Inner half of a toy robot's right lower leg and foot. Datum: floor, knee line (x rearward) and joint plane (z toward the other leg, whose own plane is 86 mm away).

- Outer half: meets at z 0, where a groove 1.4 mm deep takes this half's lip. Its four bosses for 2.3 × 8 mm tapping screws end at z 0 at (−64.6, 21), −8 at (−23, 80.5), −12 at (41, 30) and −8 at (12, 94).
- Thigh: knee axis at height 116, on an 8.2 to 8.5 mm journal. It leaves 10.8 mm between joint plane and thigh, and swings 15° each way.
- Link: 9 mm wide, on a 4 × 18 mm pin at x 12, height 116. Motor leads pass beside it.
- Sole plate: 4.5 to 6.3 high, 30 mm to each side, from x −63 to 49.5, with a 1.8 mm notch in its edge at x −10. It carries the wheel axle at x 28, with 28 mm wheels that reach out to z 25, and a gearbox screw near x 43.
- Roller pin: 2 × 50 mm at x −48, height 10. Its 20 mm rollers stand on the floor, the one on this side from z 10.7 to 18.7.
- Two trim caps with 5.6 mm pegs, at (0, 67.5) and (14, 35).
- 50 N down the leg; falls from 0.85 m. 60,000 a year.

Weight comes down at the knee, 28 mm ahead of the wheels and 48 mm behind the rollers. Of 50 N, about 32 N leave through the sole plate to the wheels, and 18 N through the roller pin, which both halves hold. So the half is a shell with a boss for that pin, and ribs where the plate needs them. Four grooved ribs grip its edge, and a fifth bears on it from above. The last two stand at the axle and at the gearbox screw, so the wheels don't hang on an unsupported plate. The rib at x −10 enters the notch and fixes the plate fore and aft.

At the knee a round tongue of 15.5 mm radius, 10.5 deep, fits the 10.8 mm in the thigh. Its bore is 8.65 mm for the journal. Guards before and behind close the gap, save behind the link, where the slot leaves the rear guard open 9.5 mm wide, both halves together, from height 111.5 up. They meet the thigh just past its swing. A slot 4.75 mm deep takes half the link and passes the leads. Blind bores hold link pin and roller pin.

It is moulded in ABS with a 1.8 mm wall. The screws enter from this side, where they show least, in four wells. The toe's well opens forward, where its wall would thin to a knife edge.

CAD program (FreeCAD, mm):

```python
"""Right shin inner."""

import math
import FreeCAD as App
import Part
from FreeCAD import Vector

HIP_Z = 164
KNEE_Z = 116
WALL, RIB, DRAFT, CORE_DRAFT, SHUT_OFF = 2, 1.2, 1, 0.7, 3
COVE = 0.7
LIP = 1.2
LIP_THICK = 0.98
LIP_PLAY = 0.08
PLAY = 0.15
BASE = -1.6  # a half body runs this far past its parting, for the lip
SCREW_HOLE, WELL, WELL_FLOOR = 2.6, 5, 1.2
PIN = 2
GLUE_PLAY = 0.08
THIGH_LONG = HIP_Z - KNEE_Z
THIGH_CIRCLES = [(7.8, 0.2, 12.5), (-7.8, 0.2, 12.5), (-8, 6 - THIGH_LONG, 10), (0, -THIGH_LONG, 13), (8, 6 - THIGH_LONG, 10)]
LINK_X, LINK_PIN, LINK_THICK, KNEE_PIN = 12, 4, 9, 18
CAP = 21
HEEL_CAP = 14
KNEE_JOURNAL = 8.2
CAP_PEG = 5.6
SHIN_ROWS = [(-1, -68.5, 54.5, 34.3, 4), (10, -70, 55, 35.9, 3.9), (22, -69.5, 54, 35.9, 3.7), (33, -67, 49, 35, 3.5), (40, -62, 43, 33.9, 3.3), (46, -52, 38, 33.2, 3),
             (52, -37.5, 34.5, 32.5, 2.8), (58, -35.3, 33, 31.6, 2.7), (73, -33.5, 30, 28.2, 2.6), (85, -29, 26, 25.6, 2.6), (104, -20.5, 20, 21.5, 2.8), (112, -18.5, 18.5, 20.2, 3)]
SHIN_FROM, SHIN_TO, SHIN_WALL, TONGUE_R, TONGUE = 2, 107, 1.8, 15.5, 10.5
GUARD = [(-20.6, 101), (-19, 119.5, 1.5), (-8, 119.5), (-8, 101)]  # the guards meet the thigh just past the leg's swing
REAR_GUARD = [(19.6, 101), (19, 119.5, 1.5), (8, 119.5), (8, 101)]
KNEE_SHIELD = [(86.6, 0), (90, 7.5, 6), (98, 11.8, 10), (110, 12.8)]  # (y, height over the seam), seen from the toe
TOE_BAND = [(33.6, 0), (33.2, 26, 6), (36, 30.5, 1), (44.2, 25, 6), (45.6, 0)]
TOE_CAP = [(14.5, 0), (14.4, 12, 1), (0, 24)]
INSTEP_RIBS, INSTEP_RIB, INSTEP_PAD = (55, 59, 63), (2.2, 4.4), [(52.5, 10), (66, 9)]
ANKLE_AT, HEEL_CAP_AT, CAP_TILT = (0, 67.5, 30.4), (14, 35, 34.9), 10
SHIN_SCREWS = [(-64.6, 21, 0), (-23, 80.5, 8), (41, 30, 12), (12, 94, 8)]
TOE_NOTCH = (4.4, 16)  # width and floor: the toe screw's well opens forward where its wall would run out to a knife edge
SOLE, SOLE_Y, SOLE_KEY = [(30, -63, 18), (30, 49.5, 17)], (4.5, 6.3), -10
SOLE_RIBS = [(-33, 26.5, 7), (SOLE_KEY, 26.5, 7), (10, 26.5, 7), (28, 26.5, 7), (44, 15.3, 12)]  # place, reach, height; the last two bear at the axle and the gearbox's rear screw
SOLE_WINDOW = [(-60.4, -4), (46.4, -4), (44.8, 26, 8), (-58.8, 26, 12)]
ROLLER, ROLLER_Z, ROLLER_X, ROLLER_PIN = 20, (10.7, 18.7), -48, 50


def tan(degrees):
    return math.tan(math.radians(degrees))


def oblong(wide, high, r=0.0, x=0.0, y=0.0):
    return [(x + i * wide / 2, y + k * high / 2, r) for i, k in ((1, -1), (1, 1), (-1, 1), (-1, -1))]


def outline_edges(corners, inset=0.0, z=0.0):
    """The closed run of edges through rounded corners, set in by inset. Radii that don't fit their sides shrink."""
    if sum(a[0] * b[1] - b[0] * a[1] for a, b in zip(corners, corners[1:] + corners[:1])) < 0:
        corners = corners[::-1]
    count, points = len(corners), [Vector(c[0], c[1], z) for c in corners]
    sides = [points[(k + 1) % count] - points[k] for k in range(count)]
    ways = [side * (1 / side.Length) for side in sides]
    turns = [math.atan2(ways[k - 1].cross(ways[k]).z, ways[k - 1].dot(ways[k])) for k in range(count)]
    radii = [c[2] if len(c) > 2 else 0 for c in corners]
    legs = [r * abs(math.tan(t / 2)) for r, t in zip(radii, turns)]
    fits = [min(1, 0.97 * sides[k].Length / (legs[k] + legs[(k + 1) % count] + 1e-9)) for k in range(count)]
    stops = []
    for k, (a, b, turn) in enumerate(zip(ways[-1:] + ways, ways, turns)):
        corner = points[k] + Vector(0, 0, 1).cross(a + b) * (inset / (1 + a.dot(b)))
        if radii[k]:
            r = max(radii[k] * min(fits[k - 1], fits[k]) - inset * math.copysign(1, turn), 0.15)
            leg = r * abs(math.tan(turn / 2))
            inward = (b - a) * (1 / (b - a).Length)
            stops.append((corner - a * leg, corner + inward * (r * (1 / math.cos(turn / 2) - 1)), corner + b * leg))
        else:
            stops.append((corner,))
    edges = []
    for here, there in zip(stops, stops[1:] + stops[:1]):
        if len(here) > 1:
            edges.append(Part.Arc(*here).toShape())
        edges.append(Part.LineSegment(here[-1], there[0]).toShape())
    return edges


def outline(corners, inset=0.0, z=0.0):
    return Part.Wire(outline_edges(corners, inset, z))


def loft(wires, ruled=False):
    return Part.makeLoft(wires, True, ruled, False, 8)


def slab(corners, z0, z1, inset=0.0, draft=DRAFT, true=None):
    """An outline drawn from z0 to z1, narrowing toward z1 by the draft; its size is true at z0, or at true."""
    if not draft:
        return Part.Face(outline(corners, inset, z0)).extrude(Vector(0, 0, z1 - z0))
    inset -= abs((z0 if true is None else true) - z0) * tan(draft)
    return loft([outline(corners, inset, z0), outline(corners, inset + abs(z1 - z0) * tan(draft), z1)], True)


def post(d, z0, z1, at=(0, 0), draft=0.0):
    """A round of diameter d at z0, narrowing toward z1 by the draft."""
    high = abs(z1 - z0)
    solid = Part.makeCone(d / 2, d / 2 - high * tan(draft), high) if draft else Part.makeCylinder(d / 2, high)
    turn = App.Rotation(Vector(0.8, 0.6, 0), Vector(0, 0, 0), Vector(0, 0, math.copysign(1, z1 - z0)), "ZXY")
    solid.Placement = App.Placement(Vector(at[0], at[1], z0), turn)
    return solid


def box(x0, x1, y0, y1, z0, z1):
    return Part.makeBox(abs(x1 - x0), abs(y1 - y0), abs(z1 - z0), Vector(min(x0, x1), min(y0, y1), min(z0, z1)))


def common(a, b):
    return Part.makeCompound(a.common(b).Solids)


def coved(solid, end=Vector(0, 0, 1)):
    """A solid with the rim of one end face rounded, save along a half body's base: cut away, it leaves a rounded inside corner."""
    solid = solid.Solids[0]
    rim = max(solid.Faces, key=lambda face: face.CenterOfMass.dot(end)).Edges
    return solid.makeFillet(COVE, [edge for edge in rim if edge.CenterOfMass.z > BASE + 0.1]).Solids[0]


def eased(solid, inset, end=Vector(0, 0, 1)):
    """A part of a half shell's form. Set in by a whole wall it is the hollow, and its end is coved."""
    return coved(solid, end) if inset >= SHIN_WALL else solid


def blended(solid, prism, body):
    """A solid rounded wherever the prism's faces cross those of a half body."""
    def on(other, at):
        return other.Solids[0].Shells[0].distToShape(Part.Vertex(at))[0] < 0.01

    edges = []
    for edge in solid.Edges:
        at = edge.valueAt((edge.FirstParameter + edge.LastParameter) / 2)
        if at.z > BASE + 0.1 and on(prism, at) and on(body, at):
            edges.append(edge)
    return solid.makeFillet(COVE, edges).Solids[0]


def trimmed(body, prism, inset):
    """A part of a half shell's form, trimmed by a prism. In the hollow the edges of the trim are coved."""
    left = body.cut(prism).Solids[0]
    return blended(left, prism, body) if inset >= SHIN_WALL else left


def clamped_spline(points, start, end):
    """The cubic through points at even parameters, with the given derivatives at its ends."""
    last = len(points) - 1
    poles = list(points)
    for _ in range(40):
        poles[0] = (points[0] * 6 - poles[1] * 2 + start * 2) * 0.25
        for k in range(1, last):
            poles[k] = (points[k] * 6 - poles[k - 1] - poles[k + 1]) * 0.25
        poles[last] = (points[last] * 6 - poles[last - 1] * 2 - end * 2) * 0.25
    poles = [points[0], points[0] + start * (1 / 3), *poles[1:-1], points[-1] - end * (1 / 3), points[-1]]
    curve = Part.BSplineCurve()
    curve.buildFromPolesMultsKnots(poles, [4] + [1] * (last - 1) + [4], [float(k) for k in range(last + 1)], False, 3)
    return curve.toShape()


def spline(points):
    curve = Part.BSplineCurve()
    curve.interpolate(Points=points, Parameters=[float(k) for k in range(len(points))])
    return curve.toShape()


def half_section(y, x0, x1, high, full, lean):
    """Half a superellipse across Y, closed along its base; it leans in from the parting by the draft."""
    middle, half, high = (x0 + x1) / 2, (x1 - x0) / 2, high - BASE
    lean = min(lean * high, 0.5 * half)
    angles = [k * math.pi / 200 for k in range(201)]
    rise = [math.sin(t) ** (2 / full) if 0 < k < 200 else 0 for k, t in enumerate(angles)]
    fine = [(middle + (half - lean * r) * math.copysign(abs(math.cos(t)) ** (2 / full), math.cos(t)), y, BASE + high * r) for t, r in zip(angles, rise)]
    points, long = spaced(fine, 15)
    points = [Vector(*p) for p in points]
    pace = long / 14 / math.hypot(lean, high)
    ways = [Vector(-lean, 0, way * high) * pace for way in (1, -1)]
    return Part.Wire([clamped_spline(points, *ways), Part.LineSegment(points[-1], points[0]).toShape()])


def spaced(fine, count):
    """count points at even steps along a fine chain of points, and its length."""
    run = [0]
    for a, b in zip(fine, fine[1:]):
        run.append(run[-1] + math.dist(a, b))
    points = []
    for k in range(count):
        s = run[-1] * k / (count - 1)
        i = min(sum(r <= s for r in run), len(run) - 1) - 1
        points.append(tuple(a + (b - a) * (s - run[i]) / (run[i + 1] - run[i]) for a, b in zip(fine[i], fine[i + 1])))
    return points, run[-1]


def row_at(rows, y):
    """The row at y, on curves that pass through the given rows and never overshoot them."""
    k = min(max(sum(r[0] <= y for r in rows) - 1, 0), len(rows) - 2)
    rates = [[(v - u) / (b[0] - a[0]) for u, v in zip(a, b)] for a, b in zip(rows, rows[1:])]
    slopes = [[2 * p * q / (p + q) if p * q > 0 else 0 for p, q in zip(rates[max(i - 1, 0)], rates[min(i, len(rates) - 1)])] for i in (k, k + 1)]
    h = rows[k + 1][0] - rows[k][0]
    t = (y - rows[k][0]) / h
    s = min(max(t, 0), 1)
    return [(1 + 2 * s) * (1 - s) ** 2 * a + s * (1 - s) ** 2 * h * p + s * s * (3 - 2 * s) * b + s * s * (s - 1) * h * q + (t - s) * h * (p if t < 0 else q)
            for a, b, p, q in zip(rows[k], rows[k + 1], *slopes)]


def hull(rows, inset=0.0, count=12):
    """The smooth half body through rows, its skin set in by inset."""
    first, last, fine = rows[0][0], rows[-1][0], []
    for y in (first + (last - first) * k / 120 for k in range(121)):
        near = [(row_at(rows, y + inset * math.sin(t)), inset * math.cos(t)) for t in (math.radians(a) for a in range(-84, 85, 7))]
        tight, wide = (min, max) if inset >= 0 else (max, min)
        fine.append((y, wide(r[1] + w for r, w in near), tight(r[2] - w for r, w in near), tight(r[3] - w for r, w in near), near[12][0][4]))
    rows = spaced(fine, count)[0]
    steep = [min(math.hypot(1, max(abs(b[1] - a[1]), abs(b[2] - a[2])) / (b[0] - a[0])), 3) for a, b in zip(rows[:1] + rows, rows[1:] + rows[-1:])]
    return loft([half_section(*row, tan(1.5 * DRAFT) * s) for row, s in zip(rows, steep)])


def stencil(corners, true=25.0, inset=0.0):
    """The prism of a relief, true in size at the height of the skin that it stands on."""
    return slab(corners, BASE - 1, 50, inset, CORE_DRAFT, true)


def draped(corners, lower, upper, floor=-12):
    """A prism with a bevel that follows a curved skin. lower, upper: (inset, height over a point) of the bevel's two edges."""
    more = math.copysign(0.45, upper[0] - lower[0])
    levels = [(lower[0] - more, lambda x, y: floor), lower, upper, (upper[0] + 2 * more, lambda x, y: 100)]
    counts, wires = [max(2, round(e.Length / 1.3)) for e in outline_edges(corners)], []
    for inset, height in levels:
        edges = []
        for e, n in zip(outline_edges(corners, inset), counts):
            run = [e.valueAt(e.FirstParameter + (e.LastParameter - e.FirstParameter) * k / n) for k in range(n + 1)]
            edges.append(spline([Vector(p.x, p.y, height(round(p.x, 4), round(p.y, 4))) for p in run]))
        wires.append(Part.Wire(edges))
    return loft(wires, True)


def shell(skin, middle, hollow):
    """A half shell: the skin hollowed to an even wall, with a tongue along its rim."""
    upper = common(middle, box(-200, 200, -200, 400, 0, 100))
    rims = [f for f in upper.Faces if abs(f.CenterOfMass.z) < 1e-4]
    below = box(-200, 200, -200, 400, -40, 0)
    return skin.cut(below.cut([f.extrude(Vector(0, 0, -LIP)) for f in rims])).cut(hollow)


def within(middle, features):
    """Bosses and ribs, cut off in the middle of the wall."""
    beyond = box(-200, 200, -200, 400, BASE + 0.1, 100).cut(middle)
    return [solid for f in features for solid in f.cut(beyond).Solids]


def tube(x, y, seat):
    return post(WELL + 2 * RIB, -seat, 50, (x, y), -CORE_DRAFT)


def well(x, y, seat):
    """The screw's way in: a well down to a floor."""
    return post(WELL, WELL_FLOOR - seat, 55, (x, y), -CORE_DRAFT).fuse(post(SCREW_HOLE, -seat - 0.1, -seat + 2, (x, y)))


def shin_hull(inset):
    return hull(SHIN_ROWS, inset, count=26)


def shin_form(inset):
    body = eased(common(shin_hull(inset), stencil(oblong(200, SHIN_TO - SHIN_FROM, y=(SHIN_TO + SHIN_FROM) / 2), 0, inset)), inset, Vector(0, -1, 0))
    seat = post(2 * THIGH_CIRCLES[3][2] + 1 + 2 * inset, TONGUE - 2 * WALL, 40, (0, KNEE_Z), -DRAFT)
    tongue = eased(post(2 * (TONGUE_R - inset), BASE, TONGUE - inset, (0, KNEE_Z), DRAFT), inset)
    guards = [[(*corner[:2], inset + 1) for corner in guard] if inset >= SHIN_WALL else guard for guard in (GUARD, REAR_GUARD)]  # rounder inside
    return trimmed(body, seat, inset).multiFuse([tongue] + [eased(slab(guard, BASE, TONGUE - inset, inset), inset) for guard in guards])


def on_the_front(profile):
    """A raised panel on the front of the leg, from its outline (y, height over the seam) as seen from the toe."""
    view = App.Placement(Vector(0, 0, 0), App.Rotation(Vector(0, 1, 0), Vector(0, 0, -1), Vector(-1, 0, 0), "ZXY"))

    def ahead(y, z, inset):
        x0, x1, high, full = row_at(SHIN_ROWS, y)[1:]
        share = min((max(-z, 0) - BASE) / (high - inset - BASE), 0.98)
        slope = (row_at(SHIN_ROWS, y + 1)[1] - row_at(SHIN_ROWS, y - 1)[1]) / 2
        return ((x1 - x0) / 2 - inset * math.hypot(1, slope)) * (1 - share ** full) ** (1 / full) - (x0 + x1) / 2 + z * tan(1.5 * DRAFT)
    first, last = profile[0], profile[-1]
    corners = [(first[0] - 0.2, 5)] + [(first[0], -first[1])] * (first[1] > 0)
    corners += [(c[0], -c[1], *c[2:]) for c in profile[1:-1]]
    corners += [(last[0], -last[1])] + [(last[0] + 0.2, 5)] * (last[1] > 0)
    panel = draped(corners, (-0.55, lambda y, z: ahead(y, z, 0) - 0.5), (0.55, lambda y, z: ahead(y, z, -0.8) + 0.5), TONGUE_R - 1.5)
    return panel.transformed(view.toMatrix())


def cap_place(at):
    return App.Placement(Vector(*at), App.Rotation(Vector(1, 0, 0), -CAP_TILT))


def shin_skin():
    ribs = [[(y - INSTEP_RIB[0] / 2, INSTEP_RIB[1]), (y + INSTEP_RIB[0] / 2, INSTEP_RIB[1])] for y in INSTEP_RIBS]
    proud = common(shin_hull(-0.8), stencil(oblong(200, SHIN_TO - SHIN_FROM, y=(SHIN_TO + SHIN_FROM) / 2), 0, 0.2))
    details = [common(proud, on_the_front(p)) for p in (KNEE_SHIELD, TOE_BAND, TOE_CAP, *ribs)]
    details.append(common(shin_hull(-0.4), on_the_front(INSTEP_PAD)))
    seats = [post(d + 0.4, 0, -3.5, draft=-25).transformed(cap_place(at).toMatrix()) for d, at in ((CAP, ANKLE_AT), (HEEL_CAP, HEEL_CAP_AT))]
    return shin_form(0).multiFuse([solid for detail in details for solid in detail.Solids] + seats)


def peg(at, seat, deep, high, d=CAP_PEG):
    """The tapered peg of a cap, true in size at its seat; it is set in solvent."""
    return post(d - 2 * deep * tan(CORE_DRAFT), seat - deep, seat + high, at[:2], -CORE_DRAFT)


def cap_socket(at, seat, deep=3):
    return peg(at, seat, deep, 3, CAP_PEG + GLUE_PLAY)


KNEE_SLOT = LINK_THICK / 2 + 0.25


def shin_openings():
    """The window for the sole, and the slot in the knee for the link and the motor's leads."""
    upright = App.Placement(Vector(0, 0, 0), App.Rotation(Vector(1, 0, 0), 90))
    window = slab(SOLE_WINDOW, 0, -SOLE_Y[0] - 1, 0, 0).transformed(upright.toMatrix())
    return [window, slab([(-11, KNEE_Z - 4.5), (22, KNEE_Z - 4.5), (22, 140), (-11, 140)], -3, KNEE_SLOT, 0, SHUT_OFF, KNEE_SLOT)]


def shin_half():
    half = SOLE[0][0]

    def groove(x, reach):
        return box(x - 2, x + 2, (SOLE_Y[0] - 0.1) * (reach > SOLE_WINDOW[2][1]), SOLE_Y[1] + PLAY, 0, half + PLAY - 2 * (x == SOLE_KEY))
    ribs = [slab(oblong(1.4, high, 0, x, SOLE_Y[0] - 1.3 + high / 2), reach, 45, draft=-CORE_DRAFT).cut(groove(x, reach)) for x, reach, high in SOLE_RIBS]
    pins = [((LINK_X, KNEE_Z), KNEE_SLOT, KNEE_PIN / 2 + 0.2, LINK_PIN + 0.03), ((ROLLER_X, ROLLER / 2), ROLLER_Z[1] + 0.3, ROLLER_PIN / 2 + 0.3, PIN + 0.12)]
    inside = [post(round(bore) + 3, z0, 45, at, -CORE_DRAFT) for at, z0, z1, bore in pins]
    middle = shin_form(LIP_THICK + LIP_PLAY)
    shin = shell(shin_skin(), middle, shin_form(SHIN_WALL))
    shin = shin.cut(shin_openings())
    shin = shin.multiFuse(within(middle, [tube(*s) for s in SHIN_SCREWS] + ribs + inside))
    shin = shin.cut([well(*s) for s in SHIN_SCREWS])
    shin = shin.cut(slab(oblong(WELL, TOE_NOTCH[0], 0, SHIN_SCREWS[0][0] - WELL / 2, SHIN_SCREWS[0][1]), TOE_NOTCH[1], 40, draft=-DRAFT))
    shin = shin.cut([post(bore, z1, z0 - 0.1, at, -CORE_DRAFT) for at, z0, z1, bore in pins] + [post(KNEE_JOURNAL + 0.45, 5, 12, (0, KNEE_Z))])
    shin = shin.cut([cap_socket(at, at[2], 7) for at in (ANKLE_AT, HEEL_CAP_AT)])
    return shin.removeSplitter()


result = shin_half()
Part.show(result)
```
